Background: in a boat's closed bow, a foredeck lamp's 2.8 mm lead has to be pushed from the deck to the access opening, with no hand inside to guide it. x runs aft from the bow tip, z up from the deck's top; everything lies at y 45.
- Start: a boss at x 148 with a socket 8.1 mm wide, facing down; mouth at z −16, ledge at z −11.
- End: at the opening's edge, x 308, against the underside of a welded aluminium frame at z −5.
- A foam block fills x 238 to 392 up to z −32. It is slid in from aft afterwards, and needs everything aft of x 273 to stay above z −14.
- The hull's floor is about 89 mm under the deck near x 172.
- The lead must be replaceable; damp, brackish air; 200 a year.

The socket points down, yet the far end lies higher than its mouth, so the guide has to dive, turn and climb. A drawn 5052 tube of 8 x 1 mm does that in one piece and can be welded at both ends. Its 6 mm bore is a little over twice the lead's thickness.

From the ledge it drops 16 mm straight, turns through 115°, climbs at 25° and levels off with its top on the frame at z −5. Both bends have a 24 mm centreline radius, three tube diameters, and lie in one plane, so one bending die makes them and a stiff lead still pushes round.

The lowest point is at z −55, well above the floor. Over the foam's front edge the tube clears it by about 5 mm, and the level end's underside is at z −13, so the block can pass. The tube stops at x 306, 2 mm short of the opening's edge, where a hand can catch the lead.

Without a drain, the low bend is a water trap: damp air condenses in the tube, and the water can stand 42 mm deep before it runs out at the far end. So the tube has a 2.5 mm drain hole through its underside at the lowest point, x 172, deburred inside; the 2.8 mm lead can't slip into that.

The model, in CadQuery:

```python
"""Lamp conduit. Takes the lamp's lead over the foam block to the deck's opening; its ends and its drain hole are deburred inside.
The origin is on the boss's axis at the deck's top: x 0 and y 0 here are x 148 and y 45 in the brief."""

from math import cos, radians, sin, tan
import cadquery as cq

PLATE = 2  # thickness of the deck
DOUBLER = 3  # thickness of the coaming, the frame welded under the deck round the opening
LAMP_GLAND = (148, 45)
GLAND_BOSS = (18, 14)
CONDUIT, CONDUIT_SOCKET, CONDUIT_LEG, CONDUIT_R, CONDUIT_RISE, CONDUIT_END_X = (8, 1), (8.1, 5), 16, 24, 25, 306  # tube for the lamp's lead
CONDUIT_DRAIN = 2.5  # narrower than the lead, which can't slip into it

top = CONDUIT_SOCKET[1] - PLATE - GLAND_BOSS[1]


def conduit_line():
    """Down from the gland's boss, round, and up again to the coaming's underside."""
    level = -PLATE - DOUBLER - CONDUIT[0] / 2
    rise = radians(CONDUIT_RISE)
    leg_end = top - CONDUIT_LEG
    knee = leg_end - CONDUIT_R * tan(radians(90 + CONDUIT_RISE) / 2)
    bend_x = (level - knee) / tan(rise)
    setback = CONDUIT_R * tan(rise / 2)  # from the upper corner to the ends of its arc
    return (
        cq.Workplane("XZ")
        .moveTo(0, top)
        .lineTo(0, leg_end)
        .tangentArcPoint((CONDUIT_R * (1 + sin(rise)), leg_end - CONDUIT_R * cos(rise)), relative=False)
        .lineTo(bend_x - setback * cos(rise), level - setback * sin(rise))
        .tangentArcPoint((bend_x + setback, level), relative=False)
        .lineTo(CONDUIT_END_X - LAMP_GLAND[0], level)
        .wire()
    )


(d, wall), line = CONDUIT, conduit_line()
start = cq.Plane(origin=(0, 0, top), xDir=(-1, 0, 0), normal=(0, 0, -1))
conduit = cq.Workplane(start).circle(d / 2).circle(d / 2 - wall).sweep(line)

low = top - CONDUIT_LEG - CONDUIT_R  # where the centreline is lowest
# drains the bend through its underside
drain = cq.Workplane("XY", origin=(CONDUIT_R, 0, low)).circle(CONDUIT_DRAIN / 2).extrude(-d)

result = conduit.cut(drain)
```
